Between the forearm roll (J4) and wrist pitch (J5) of a robot arm, one link must carry a motor unit and let the wrist fold past it. The axes cross at right angles, and that point is the datum. The J4 band's end face is 171.5 mm along J4; its socket is 76 mm in bore and 19 mm deep, with three radial M5 screws 11 mm in from the face and a slip hole for a 3 mm dowel at 34.25 mm radius. In the socket stands a 58 mm wire cup, which reaches 13 mm past the end face, and its 18 mm plug 12 mm further. The J5 unit mounts on a face 15 mm to one side of J4, with a 54 mm body reaching 52 mm in, a 68 mm flange, six M3 screws and a 3 mm dowel on a 61 mm circle; the wrist hangs on the other side of that face, but its head, a 75 mm barrel with its axis 76 mm from J5, is centred level with J4 and so sweeps 22.5 mm past the face. Expect 70 N m of peak torsion from J4 and 20 N m of static bending, with wires running inside; 40 a year.

The wrist needs the space beside the J5 face, so the link leaves the J4 axis and runs past on the other side. Where the wrist's head passes, the link's near side lies about 41.5 mm from J4, and the head reaches 37.5 mm: 4 mm clear. Such a cranked hollow cannot be milled from its ends. It is sand cast in A356 with a core, and only the joint seats are machined.

Both ends are round, 86 mm at J4 and 75 mm at J5. Between them the section flattens to about 71 × 30 mm. With the 3.8 mm wall, 70 N m gives 70,000 / (2 × 1,500 × 3.8) = 6 MPa of shear there, so sound casting sets the wall and not the load.

At J4 a spigot of 75.9 mm, 18.5 mm long, enters the band. Its wall is about 7.5 mm, to give the M5 threads a hold, and its 61 mm bore clears the wire cup by 1.5 mm all round. At J5 a thick rim, bored to 54 mm over 14 mm, takes the M3 threads. Seats for pressed 3 mm dowels clock both joints, and the hollow leaves the wires a way from end to end.

CAD program (CadQuery, mm):

```python
"""Forearm."""

import math
import cadquery as cq


class Size:
    def __init__(self, d, band, spigot, radial, radial_at, circle, bolt, stator):
        self.d, self.band, self.spigot = d, band, spigot
        self.radial, self.radial_at = radial, radial_at
        self.circle, self.bolt, self.stator = circle, bolt, stator


FOREARM = 342.5
MILLED_FIT = 0.1
LEAD = 0.5
PIN_PRESS = 0.02
DOWEL_SEAT = 5
PITCH = {2: 0.4, 2.5: 0.45, 3: 0.5, 4: 0.7, 5: 0.8, 6: 1, 8: 1.25, 12: 1.75}
MEDIUM = Size(d=86, band=43, spigot=76, radial=5, radial_at=11, circle=72, bolt=3, stator=60)  # J3 and J4
SMALL = Size(d=75, band=35, spigot=66, radial=4, radial_at=6, circle=61, bolt=3, stator=50)  # J5 and J6
BOLTS = 6
RADIALS = 3
BAND_GAP = 0.5
HOUSING_WALL = 2
OUTPUT_FACE = 20
WEB = 4
KEY_ANGLE, SPIGOT_KEY_ANGLE = 30, 60  # the dowels stand between the screws
LINK_WALL, RIM_DEPTH, RIM_THREAD, SPIGOT_WALL, SPIGOT_ROOT = 3.8, 14, 9.5, 7, 4
J4_FACE = -128
J5_FACE = -15
J4_SHOULDER = FOREARM + J4_FACE - MEDIUM.band
FOREARM_ROWS = [
    (0, J4_SHOULDER, 0, 0, 43, 0, -43, 86, 2, 2), (0, 158, 0, 0, 43, 0, -43, 86, 2, 2), (0, 0, 0, 129, 42, 141, -43, 86, 2, 2),
    (0, 0, 0, 124, -4, 126, -51, 84, 2.2, 2), (0, 0, 0, 107, -36, 104, -66, 76, 2.8, 2.3), (0, 0, 0, 78, -43, 76, -73, 71, 3.2, 2.5),
    (0, 0, 0, 50, -38, 42, -73, 71, 3.2, 2.6), (0, 0, 0, 38, -29, -6, -73, 73, 2.4, 2.5), (0, 0, 0, 37.5, -23, -37.5, -72, 75, 2, 2.25),
    (0, 0, 0, 37.5, -19, -37.5, -32, 75, 2, 2), (0, 0, 0, 37.5, -17, -37.5, -21, 75, 2, 2), (0, 0, 0, 37.5, J5_FACE, -37.5, J5_FACE, 75, 2, 2)]
LOFT_STEPS = 24  # sections along each bay of the link

# The link's two ends: z points out of the mouth, and from the spigot into the link
MOUTH = cq.Plane(origin=(0, J5_FACE, 0), xDir=(1, 0, 0), normal=(0, 1, 0))
SPIGOT = cq.Plane(origin=(0, 0, J4_SHOULDER), xDir=(1, 0, 0), normal=(0, 0, -1))


def toward(angle, length=1):
    """The point at that angle and distance from the origin."""
    return length * math.cos(math.radians(angle)), length * math.sin(math.radians(angle))


def ring_of(circle, count, first=0):
    return [toward(first + 360 * k / count, circle / 2) for k in range(count)]


def turned(plane, *profile):
    """The solid revolved about the plane's z, from its corners (diameter, z)."""
    solid = cq.Workplane("XZ").polyline([(d / 2, z) for d, z in profile]).close().revolve(360, (0, 0, 0), (0, 1, 0))
    return cq.Workplane(obj=solid.val().moved(cq.Location(plane)))


def drill(body, plane, points, d, depth):
    """Holes that go down from each point of the plane."""
    return body.cut(cq.Workplane(plane).pushPoints(points).circle(d / 2).extrude(-depth))


def tap(body, plane, points, d, depth):
    """Blind threads, with the core hole two pitches deeper."""
    body = drill(body, plane, points, d, depth)
    return drill(body, plane, points, d - PITCH[d], depth + 2 * PITCH[d])


def seat_dowel(body, plane, points, d):
    """Blind holes for pressed dowels, reamed short of the drilled floor."""
    body = drill(body, plane, points, d - PIN_PRESS, DOWEL_SEAT + 0.5)
    return drill(body, plane, points, d - 0.2, DOWEL_SEAT + 1.5)


def cage(rows, wall):
    """For each row the twelve control points of its section, drawn in by the wall."""
    ways = [cq.Vector(toward(row[2])[1], 0, toward(row[2])[0]) for row in rows]
    across = [cq.Vector(0, 1, 0).cross(way) for way in ways]
    rails = [[cq.Vector(row[0], row[k + 1], row[1]) + way * row[k] for row, way in zip(rows, ways)] for k in (3, 5)]
    rings = []
    for i, row in enumerate(rows):
        span, points = (rails[1][i] - rails[0][i]).normalized(), []
        for rail, inward in zip(rails, (span, span * -1)):
            normals = [across[i].cross(rail[k + 1] - rail[k]).normalized() for k in (i - 1, i)] if 0 < i < len(rows) - 1 else [inward, inward]
            before, after = (n * math.copysign(1, n.dot(inward)) for n in normals)
            points.append(rail[i] + (before + after) * (wall / (1 + before.dot(after))))
        middle, half, side = (points[0] + points[1]) * 0.5, (points[0] - points[1]) * 0.5, across[i] * (row[7] / 2 - wall)
        a, b = ((2 ** (3 - 1 / full) - 4) / 3 for full in row[8:])
        rings.append([middle + half * u + side * v for u, v in (
            (1, 0), (1, a), (a, 1), (0, 1), (-b, 1), (-1, b), (-1, 0), (-1, -b), (-b, -1), (0, -1), (a, -1), (1, -a))])
    return rings


def section(ring):
    """The closed outline of four curves through a ring of control points."""
    return cq.Wire.assembleEdges([cq.Edge.makeBezier([ring[(3 * q + k) % 12] for k in range(4)]) for q in range(4)])


def flowing(rows, wall=0):
    """A smooth link along its rows, rounded off at each of them; with a wall, the room inside it."""
    rings = cage(rows, wall)
    between = [rings[0], *([(p + q) * 0.5 for p, q in zip(a, b)] for a, b in zip(rings[1:-2], rings[2:-1])), rings[-1]]
    faces = [cq.Face.makeFromWires(section(ring)) for ring in (rings[0], rings[-1])]
    for bay in zip(between, rings[1:-1], between[1:]):
        sections = []
        for step in range(LOFT_STEPS + 1):
            t = step / LOFT_STEPS
            sections.append(section([p * (1 - t) ** 2 + q * (2 * t * (1 - t)) + r * t ** 2 for p, q, r in zip(*bay)]))
        # only the sides of each bay, every quarter with a surface of its own
        faces += [face.copy() for face in cq.Solid.makeLoft(sections).Faces() if face.geomType() != "PLANE"]
    return cq.Workplane(obj=cq.Solid.makeSolid(cq.Shell.makeShell(faces)))


def bore_of(size):
    return size.stator + 2 * HOUSING_WALL


def spigot_length(size):
    return size.band - OUTPUT_FACE - WEB - BAND_GAP


def ring_key(size, clocking=0):
    """The dowel that clocks a reducer and its motor in a link's mouth."""
    return toward(KEY_ANGLE + clocking, size.circle / 2)


def spigot_key(size):
    """The dowel that takes the joint's torque from the band into the link."""
    return toward(-SPIGOT_KEY_ANGLE, (size.spigot - SPIGOT_WALL - 0.5) / 2)


def rim_of(size):
    """The thick rim behind a link's mouth, which takes the reducer's screws."""
    return turned(MOUTH, (0, 1), (size.d + 7, 1), (size.d + 7, -RIM_DEPTH), (size.d - 1, -RIM_DEPTH - 5), (size.d - 6, -RIM_DEPTH - 5),
                  (size.d - 11, -RIM_DEPTH - 2), (bore_of(size), 1 - RIM_DEPTH), (0, 1 - RIM_DEPTH))


def root_of(size):
    """The thick root that ties a spigot to the link's wall."""
    return turned(SPIGOT, (0, -1), (size.d + 7, -1), (size.d + 7, SPIGOT_ROOT + 1), (size.d - 1, SPIGOT_ROOT + 6), (size.d - 6, SPIGOT_ROOT + 6),
                  (size.d - 11, SPIGOT_ROOT + 3), (size.spigot - 2 * SPIGOT_WALL, SPIGOT_ROOT), (0, SPIGOT_ROOT))


def spigot_of(size):
    d, length = size.spigot - MILLED_FIT, spigot_length(size)
    return turned(SPIGOT, (0, 2), (d, 2), (d, LEAD - length), (d - 2 * LEAD, -length), (0, -length))


def spigot_bore(size):
    return size.spigot - 2 * SPIGOT_WALL - 1


def link_room(room, size, mouth_size):
    """What the core leaves empty: the link's room, less its rim and root, and the way through its spigot."""
    length = spigot_length(size)
    way_through = cq.Workplane(SPIGOT).workplane(offset=-length - 1).circle(spigot_bore(size) / 2).extrude(length + SPIGOT_ROOT + 3)
    return room.cut(rim_of(mouth_size)).cut(root_of(size)).union(way_through)


def machine_mouth(body, size):
    bore = bore_of(size)
    body = body.cut(turned(MOUTH, (0, 1), (bore + 2 * LEAD + 2, 1), (bore, -LEAD), (bore, -RIM_DEPTH), (0, -RIM_DEPTH)))
    body = tap(body, MOUTH, ring_of(size.circle, BOLTS), size.bolt, RIM_THREAD)
    return seat_dowel(body, MOUTH, [ring_key(size)], size.bolt)


skin = flowing(FOREARM_ROWS)
room = flowing(FOREARM_ROWS, LINK_WALL)

size = MEDIUM
hollow = link_room(room, size, SMALL)
part = skin.union(spigot_of(size)).cut(hollow)
part = machine_mouth(part, SMALL)

spigot_end = cq.Plane(origin=(0, 0, J4_SHOULDER + spigot_length(size)), xDir=(1, 0, 0), normal=(0, 0, 1))
part = seat_dowel(part, spigot_end, [spigot_key(size)], size.bolt)

# The screws that hold the spigot; z points outward
for k in range(RADIALS):
    x, y = toward(360 * k / RADIALS)
    place = cq.Plane(origin=(x * size.spigot / 2, y * size.spigot / 2, J4_SHOULDER + size.radial_at), xDir=(0, 0, 1), normal=(x, y, 0))
    part = drill(part, place, [(0, 0)], size.radial, SPIGOT_WALL + 2)

result = part
```
